Two parallel cross axles, 24 mm apart, fix a toy worm drive to its model, and this piece must keep them at that spacing and stop either from turning. The drive's thrust twists one axle with about 136 N mm. Both are acetal, 4.78 mm over ribs 1.83 mm thick with one pair of ribs upright, and are pushed in and pulled out by hand. Take the plane of the axles as height zero: a worm 9.9 mm across turns 8 mm above it, parallel to the line joining the axles, and the room for this piece starts 3.9 mm behind the worm's axis and is 4 mm deep. Free grid points, 4 mm either side of the middle, should accept snap pins, which need 4.9 mm holes recessed 6.2 x 0.8 mm at both ends. Use is indoors, dry or damp. Yearly need: 500,000.

A flat beam with a cross hole at each end does this. Held by both axles, it turns 136 N mm of twist into a pair of forces of 136 / 24 = 5.7 N.

The beam is 31.4 x 7.4 x 3.9 mm. Its top edge is 4.3 mm below the worm's axis and 3.9 mm behind it, so 5.8 mm away, and the worm's radius is 4.95 mm.

ABS keeps its size in a damp room, which a grip of 0.05 mm needs. Each cross hole is 4.73 mm over one pair of ribs and 4.86 mm over the other, so the wall bends instead of being crushed. The beam is stiff round the holes, so a 1 mm slit runs inward from each, to 3.4 mm from its centre, and lets it spring. The slit stops 1.5 mm short of the pin hole's recess.

It is moulded with a straight pull and core pins from both halves; the sides have 1° of draft.

The part in CadQuery (millimetres):

```python
"""Link. It lies flat here: the axles run along Z, and Y is the brief's height. The origin is the beam's middle."""

import math

import cadquery as cq

GRID = 8
PLAY = 0.2  # a piece of whole units is this much shorter than its room on the grid
UNIT = GRID - PLAY
HALF_UNIT = UNIT / 2
AXLE_D, RIB, RIB_R = 4.78, 1.83, 0.25  # the system's axles measure 4.75 to 4.80 over ribs of 1.80 to 1.85
PIN_HOLE_D, COUNTERBORE_D, COUNTERBORE_DEPTH = 4.9, 6.2, 0.8
GRIP = 0.05
TIP_ROOM, FLANK_ROOM = 0.08, 0.07  # at the other tips and the gripped ribs' flanks, which move in
SLIT_REACH, SLIT_W = 3.4, 1  # slits that let the thick walls round the cross holes spring
LEAD_IN = 0.15  # flare at both mouths of a gripping hole
GRIP_LAND = 0.75  # share of a gripping hole that runs straight, between its lead-ins
BOSS_D = 7.4
EDGE_R = 0.15
DRAFT = 1  # of the link's sides, in degrees
MOUNT_SPAN = 3 * GRID


def mirrored(points):
    """Half a profile, followed by its mirror image."""
    return points + [(r, -z) for r, z in reversed(points)]


def tip_corner(reach, across, half_width):
    """Where a rib's rounded corner meets its flank (along the rib) and its tip (along and across the rib)."""
    tip_r = across**2 / reach  # the oval's radius of curvature at the tip
    center = reach - tip_r
    v = half_width - RIB_R
    u = math.sqrt((tip_r - RIB_R) ** 2 - v**2)
    scale = tip_r / (tip_r - RIB_R)
    return center + u, center + u * scale, v * scale


def oval_cross(grip, flare):
    """The section of a gripping hole: tighter than the axle along Y, and clear of it along X."""
    a, b = (AXLE_D + TIP_ROOM) / 2 + flare, (AXLE_D - grip) / 2 + flare
    w, h = (RIB + FLANK_ROOM) / 2 + flare, RIB / 2 + flare
    flank_x, tip_x, tip_y = tip_corner(a, b, h)
    flank_y, top_y, top_x = tip_corner(b, a, w)

    outline = cq.Workplane("XY").moveTo(flank_x, h)
    for s in (1, -1):
        outline = (
            outline.lineTo(s * (w + RIB_R), s * h)
            .tangentArcPoint((s * w, s * (h + RIB_R)), relative=False)
            .lineTo(s * w, s * flank_y)
            .tangentArcPoint((s * top_x, s * top_y), relative=False)
            .tangentArcPoint((-s * top_x, s * top_y), relative=False)
            .tangentArcPoint((-s * w, s * flank_y), relative=False)
            .lineTo(-s * w, s * (h + RIB_R))
            .tangentArcPoint((-s * (w + RIB_R), s * h), relative=False)
            .lineTo(-s * flank_x, s * h)
            .tangentArcPoint((-s * tip_x, s * tip_y), relative=False)
        )
        if s < 0:
            outline = outline.tangentArcPoint((a, 0), relative=False)
        outline = outline.tangentArcPoint((-s * tip_x, -s * tip_y), relative=False).tangentArcPoint(
            (-s * flank_x, -s * h), relative=False
        )
    return outline.close()


def land_end(length):
    """How far a gripping hole runs straight on each side of its middle."""
    return GRIP_LAND * length / 2


def gripping_hole(length, grip=GRIP):
    """An oval cross hole along Z. The axle springs the wall round, which then grips from lead-in to lead-in."""
    sections = [
        oval_cross(grip, flare).val().moved(cq.Location(cq.Vector(0, 0, z)))
        for flare, z in mirrored([(LEAD_IN, length / 2), (0, land_end(length))])
    ]
    return cq.Workplane(obj=cq.Solid.makeLoft(sections, True))


# A thin four-hole beam
link = (
    cq.Workplane("XY")
    .slot2D(MOUNT_SPAN + BOSS_D, BOSS_D)
    .extrude(HALF_UNIT / 2, both=True, taper=DRAFT)
    .faces("|Z")
    .edges()
    .fillet(EDGE_R)
)
cross_hole = gripping_hole(HALF_UNIT)
for x in (-MOUNT_SPAN / 2, MOUNT_SPAN / 2):
    link = link.cut(cross_hole.translate((x, 0, 0)))

# A slit runs inward from each cross hole
slits = (
    cq.Workplane("XY")
    .rarray(MOUNT_SPAN - SLIT_REACH, 1, 2, 1)
    .slot2D(SLIT_REACH, SLIT_W)
    .extrude(HALF_UNIT, both=True)
)
link = link.cut(slits)

# Round holes, counterbored at both ends for the system's snap pins
for side in (">Z", "<Z"):
    link = (
        link.faces(side)
        .workplane(origin=(0, 0, 0))
        .rarray(GRID, 1, 2, 1)
        .cboreHole(PIN_HOLE_D, COUNTERBORE_D, COUNTERBORE_DEPTH)
    )

result = link
```
